With a gloved thumb, the user of a pipette controller sets two pumping speeds, each up or down, on keys at the rear of a housing that is wiped with ethanol. The keys work four snap contacts, 1.6 mm high and spaced 11 x 12 mm about the centre of a 22.6 x 23 mm circuit board, which is 1.6 mm thick and has 1.5 mm holes 9.3 mm to either side of that centre, along the 12 mm spacing. The housing wall's inner face lies 2.9 mm from the board at its left and right edges and its outer face 5.3 mm, with two openings of 9 x 19.8 mm at 11 mm pitch; we build 10,000 controllers a year.

Four contacts and two speeds make two rockers. I mould both in one piece of silicone, whose unbroken sheet behind the openings keeps ethanol off the contacts.

Each key is 8 x 19 mm, with about 0.5 mm of room in its opening. It rises 8 mm from the board, so it stands 2.7 mm proud of the wall for a gloved thumb. Round its foot runs a web 1 mm wide and 0.5 mm thick, which bends as the key tilts.

A ridge under the middle of each key reaches down to the board. Without it a press would sink the whole key and could close both contacts. The pips that press the contacts sit 6 mm from the ridge with a 0.25 mm gap, so they touch after atan(0.25/6) = 2.4 degrees.

At the left and right edges the 3 mm rim has a 2.9 mm gap, and that light squeeze holds it. Two 1.5 mm pegs locate it on the board.

CAD program (CadQuery, mm):

```python
"""Keypad. z = 0 on the board's face; the housing's left is +y, its right -y."""

import cadquery as cq

BOARD_T = 1.6
KEYPAD = (22.6, 23, 3)
KEY = (8, 19, 8)
KEY_PITCH = 11
KEY_R = 2.5
KEY_WEB = 0.5
CONTACT_PITCH = 12
CONTACT_H = 1.6
KEY_PEGS = [(0, -9.3), (0, 9.3)]
KEY_PEG_D = 1.5

roof = KEYPAD[2] - KEY_WEB
key_points = [(-KEY_PITCH / 2, 0), (KEY_PITCH / 2, 0)]
key_outline = cq.Sketch().rect(*KEY[:2]).vertices().fillet(KEY_R)

keys = (
    cq.Workplane("XY", origin=(0, 0, KEYPAD[2]))
    .placeSketch(*[key_outline.moved(cq.Location(cq.Vector(x, y, 0))) for x, y in key_points])
    .extrude(KEY[2] - KEYPAD[2], taper=2)
)
pockets = (
    cq.Workplane("XY")
    .pushPoints(key_points)
    .rect(KEY[0] + 2, KEY[1] + 2)
    .extrude(roof)
    .edges("|Z")
    .fillet(KEY_R + 0.5)
)
# each key rocks on a ridge
ridges = cq.Workplane("XY").pushPoints(key_points).rect(KEY[0] - 2, 1.2).extrude(roof)
contacts = (
    cq.Workplane("XY", origin=(0, 0, roof))
    .rarray(KEY_PITCH, CONTACT_PITCH, 2, 2)
    .circle(1.2)
    .extrude(-(roof - CONTACT_H - 0.25))
)
pegs = cq.Workplane("XY").pushPoints(KEY_PEGS).circle(KEY_PEG_D / 2).extrude(-BOARD_T)

keypad = (
    cq.Workplane("XY")
    .box(*KEYPAD, centered=(True, True, False))
    .edges("|Z")
    .fillet(4.5)
    .union(keys)
    .faces(">Z")
    .edges()
    .fillet(0.7)
    .cut(pockets)
    .union(ridges)
    .union(contacts)
    .union(pegs)
)

result = keypad
```
